A 3 g voltage regulator hangs behind a quadcopter's tail on its own thin leads. Give it a support that spares the leads, keeps it low and away from the propellers, and gives way when a hand or the ground hits it.

Datum: front face of the tail bulkhead, middle of an opening 4.8 mm wide and 8.2 mm high; x across, y rearward.
- The bulkhead is 9.5 mm thick. Four leads share the opening, above this part, and need about 3 mm of its height.
- In front of it the floor reaches 3 mm, and a round post, 9.2 mm across, stands at (-7.5, -2.5).
- Behind it the floor continues, level with the opening's lower edge, as far as y = 16. A cable tie can hold this part down at y = 12.5.
- The regulator is 28 mm long and 7.6 mm wide. Its top is level with that floor. Its near end is at (3.6, 26.3), and it points rearward, turned 39 degrees toward -x.
- A shrink sleeve can bind the two together from 7 to 17 mm along the regulator.

Yearly need: 300.

Something that must bend aside and come back is best made of rubber. A rigid stalk this thin would snap at the first knock. I choose a stiff grade, 80 Shore A, so that 3 g hardly makes it sag. It is laser-cut from 4 mm sheet, which needs no mould.

The strip is 4.6 mm wide, to pass the 4.8 mm opening, and its 4 mm thickness leaves 4.2 mm above it for the leads. In front it ends in a head 10 mm wide and 3 mm long. The head sticks out 5.4 mm on one side, hooks on the bulkhead and takes the pull.

The strip runs straight back for 33 mm, over the floor and under the cable tie. Then it turns 39 degrees and follows the regulator for another 9.4 mm, to its tip. There it lies flat on the regulator's top, flush with one side, so the shrink sleeve closes round both. The rounded end reaches as far as the sleeve does.

The model, in CadQuery:

```python
"""Adapter hanger."""

import math
import cadquery as cq

PLATE_T = 2.28
STANDOFF_L = 20
FRONT_STANDOFF_L = 28
ARM_T = FRONT_STANDOFF_L - STANDOFF_L - PLATE_T
LOWER_Z = 31
ARM_Z = LOWER_Z + PLATE_T
MAIN_Z = ARM_Z + ARM_T
DECK_Z = MAIN_Z + PLATE_T
PAD_T = 4
TAIL_FLOOR = 1.6
BULKHEAD = [(14, 75.5, 0), (11, 85, 0), (-12, 85, 2), (-14.5, 75.5, 0)]
LEAD_WAY_X = -4.7
ADAPTER_W = 7.6
ADAPTER_H = 5.5
ADAPTER_YAW = 129
ADAPTER_AT = (-1.1, 101.8, DECK_Z + TAIL_FLOOR - ADAPTER_H / 2)
HANGER_W = 4.6
HANGER_HEAD = (10, 3)
SHRINK = (7, 17)
HANGER_ASIDE = (ADAPTER_W - HANGER_W) / 2  # flush with the adapter's rear side
ADAPTER = cq.Location(ADAPTER_AT, (0, 0, ADAPTER_YAW))


def spot(place, x=0, y=0, z=0):
    return (place * cq.Location((x, y, z))).toTuple()[0]


def make_adapter_hanger():
    """Its head hooks in front of the bulkhead, and its end lies along the top of the adapter, which is the regulator.

    The brief's datum lies at x = -4.7, y = 75.5 here, and z = 0 is the floor under the strip.
    """
    (head_w, head_l), face, turn = HANGER_HEAD, BULKHEAD[0][1], math.radians(ADAPTER_YAW)
    end_x, end_y, _ = spot(ADAPTER, SHRINK[1] - HANGER_W / 2, -HANGER_ASIDE)
    knee = (LEAD_WAY_X, end_y + (LEAD_WAY_X - end_x) * math.tan(turn))
    hanger = (
        cq.Workplane("XY")
        .box(head_w, head_l, PAD_T, centered=False)
        .translate((LEAD_WAY_X - HANGER_W / 2, face - head_l, 0))
    )
    for start, end in (((LEAD_WAY_X, face), knee), (knee, (end_x, end_y))):
        angle = math.degrees(math.atan2(end[1] - start[1], end[0] - start[0]))
        strip = (
            cq.Workplane("XY")
            .center((start[0] + end[0]) / 2, (start[1] + end[1]) / 2)
            .slot2D(math.dist(start, end) + HANGER_W, HANGER_W, angle)
            .extrude(PAD_T)
        )
        hanger = hanger.union(strip)
    return hanger


result = make_adapter_hanger()
```
